On a centrifuge's sealed keypad, the user presses a clear film, and a loose plunger under it works the start switch. This is the plunger. Depths in mm count from the panel's front face.

- The panel is 2.6 thick, with a round hole of 20.4.
- The film lies on the panel and has a raised pillow over the hole. Inside, the pillow is 0.4 high, 20.4 across at its foot and 18.4 at its top.
- The switch's stem, 3.5 across, ends on the hole's axis at depth 3.6. Its board lies at depth 10.6.
- Travel is 0.3, at up to 4.5 N, and the finger may press off centre.
- The plunger goes in from behind and must not come out forward if the film lifts.
- It is seen through the film.
- 1,000 a year, one per machine.

The plunger fills the gap between film and switch, so that a press anywhere on the pillow works the switch. It is injection-moulded in ABS, with the gate on a flange that the panel hides.

The cap is 20 mm across and has 0.2 mm of play all round in its hole, so it slides freely. Its top stands 0.4 mm above the panel and touches the inside of the pillow. A bevel on the rim follows the pillow's slope.

Under the panel a flange of 22 mm, wider than the hole, keeps the plunger from coming out. It sits 0.4 mm behind the panel at rest, so the plunger rests on the switch and does not hang from the panel. Pressed off centre, it tilts only until the flange's far side meets the panel.

A central stem about 3 mm thick ends at the switch's stem. Round it the cap is hollow, with a 2 mm top and a 1.4 mm side wall. A solid disc would sink as it cooled, and the sink would show through the film. A solid stem would cause this at the centre: it would be 3.2 mm thick at its root, where a 2 mm top bears only about 1.2 mm without a sink. So the stem has a slightly tapered bore of 1.2 mm, 2 mm deep from its tip, which leaves it a wall of about 1 mm.

The part in OpenSCAD (millimetres):

```openscad
// Start key. z = 0 is its top, 0.4 in front of the panel's front face; z points toward the user.

$fn = 96;

WALL = 3;
KEYPAD_SUNK = 0.4;
PILLOW = 0.4;
START_D = 20;
KEY_FLANGE = -WALL - 0.4;

d = START_D;

r = d / 2;
z = KEY_FLANGE;
top = PILLOW - KEYPAD_SUNK;

rotate_extrude()
    polygon([
        [0, top],
        [r - 0.9, top],
        [r - 0.05, top - PILLOW],
        [r, z],
        [r + 1, z],
        [r + 1, z - 1],
        [r - 1.3, z - 1],
        [r - 1.4, -2],
        [1.6, -2],
        [1.5, -4],
        [0.6, -4],  // bore: a solid stem would leave a sink in the top
        [0.55, -2],
        [0, -2]
    ]);
```
